The tube of a surgical port: it stays in the patient's body wall while instruments pass through it. We need 1,000 a year.

Measure from its upper end. The first 12 mm sit in the port head's socket, 15.55 mm in bore, where the tube is fixed for good. It should then stand 115 to 145 mm out of the head.

Through it pass a 12.5 mm stapler, a 12.7 mm reducer tube and a blunt obturator with a 13.0 mm land. The land should nearly fill the tip, so that tissue is not caught between them during insertion. The wound allows 18 mm outside at most, and smaller is better. The surgeon must be able to see how deep the tube sits.

An instrument levering on tissue presses on the tip with about 12 N sideways. The tube is washed and steamed at 134 °C between patients, and must not rust at that joint.

The widest thing to pass is the 13.0 mm land, so the bore is 13.2 mm: 0.1 mm all round, which leaves little room for tissue. The outside is 15.5 mm, well inside the wound limit and a close fit in the 15.55 mm socket.

The tube is 141 mm long, so 129 mm stand free. The side load gives 12 × 129 = 1,550 N mm on a section modulus of 173 mm³, about 9 MPa. Strength is no concern with the 1.15 mm wall.

That wall leaves material for the tip, where the outside tapers over the last 2 mm to 13.6 mm and parts the tissue gradually.

Two rings, 53 and 13.5 mm from the tip, show the depth. They are grooves only 0.1 mm deep, easy to clean and impossible to wash off.

I turn it in 316, which can be welded into the head and resists corrosion, then grind the outside and polish it so that it slides through tissue.

The model, in FreeCAD:

```python
"""Cannula tube."""

import FreeCAD as App
import Part
from FreeCAD import Vector

CANNULA_L = 184
CANNULA_D = 15.5
CANNULA_BORE = 13.2
BOWL_L = 55
CANNULA_RINGS = (53, 13.5)


def half_section(profile):
    """The section of a turned piece through (radius, z) points."""
    points = [Vector(r, 0, z) for r, z in profile]
    return Part.Face(Part.makePolygon(points + points[:1]))


def grooved(r, depth, start, end):
    return [(r, start), (r - depth, start), (r - depth, end), (r, end)]


SOCKET = 12
CANNULA_TUBE_L = CANNULA_L - BOWL_L + SOCKET


def ringed(r, length, rings):
    """The fine rings round a tube, at their distances from its tip."""
    return [point for back in rings for point in grooved(r, 0.1, length - back - 0.25, length - back + 0.25)]


CANNULA_TUBE_PROFILE = [(CANNULA_BORE / 2, 0), (CANNULA_D / 2, 0), *ringed(CANNULA_D / 2, CANNULA_TUBE_L, CANNULA_RINGS),
                        (CANNULA_D / 2, CANNULA_TUBE_L - 2), (CANNULA_BORE / 2 + 0.2, CANNULA_TUBE_L), (CANNULA_BORE / 2, CANNULA_TUBE_L)]

tube = half_section(CANNULA_TUBE_PROFILE).revolve(Vector(0, 0, 0), Vector(0, 0, 1), 360)

result = tube
Part.show(result)
```
